Lab users push their own 5 mm probe through the top of our oven into the chamber. Design the guide between the two skins, which also keeps hot air out of the insulation there.

Heights are from the outer face of the chamber's roof. The roof is 1 mm steel with an 8.4 mm hole. The cabinet's top is at 114 mm with an 11 mm hole, and the guide has to go in through that hole from above. Afterwards a silicone plug closes it. The plug's underside has a socket of 7.6 mm bore, from 105 up to 112 mm, and the guide must seal in that.

At 300 °C the roof rises 2.5 mm, and the guide must neither lose the plug nor push it out. Below the roof it is held by a push-on washer for an 8 mm shaft. 1,500 a year.

The piece is a length of 304 tube, 10 mm outside and 6 mm bore, with an 8 mm spigot turned on each end. It passes the 11 mm hole, and a 5 mm probe slides through with room to spare.

The lower spigot is 5 mm long. It goes through the roof, whose hole is too small for the 10 mm body, so the shoulder rests on the roof and the washer grips from inside.

The upper end is set by the growth. The body stops at 101 mm and the spigot at 109. Cold, the spigot reaches 4 mm into the socket, with 3 mm free above it and 4 mm between shoulder and plug. A rise of 2.5 mm uses up neither gap. The 8 mm spigot stretches the 7.6 mm socket, which seals while it slides. Both ends are chamfered, so that they enter washer and silicone easily. Turning leaves 1 mm of wall at the spigots, enough for a part that carries no load.

CAD program (CadQuery, mm):

```python
"""Test tube."""

import cadquery as cq

T = 1
HEIGHT = 720
FOOT = 26
TOP = FOOT + HEIGHT
AXIS_Z = 366
CHAMBER_H = 530
TEST_D, TEST_BORE, TEST_L = 10, 6, TOP - 13 - AXIS_Z - CHAMBER_H / 2 - T
TEST_FOOT, TEST_HEAD = ([(3.7, z + s * length), (4, z + s * (length - 0.3)), (4, z), (TEST_D / 2, z)] for z, s, length in ((0, -1, 5), (TEST_L, 1, 8)))

tube = (
    cq.Workplane("XZ")
    .polyline([(TEST_BORE / 2, TEST_FOOT[0][1]), *TEST_FOOT, *TEST_HEAD[::-1], (TEST_BORE / 2, TEST_HEAD[0][1])])
    .close()
    .revolve(360, (0, 0, 0), (0, 1, 0))
)

result = tube
```
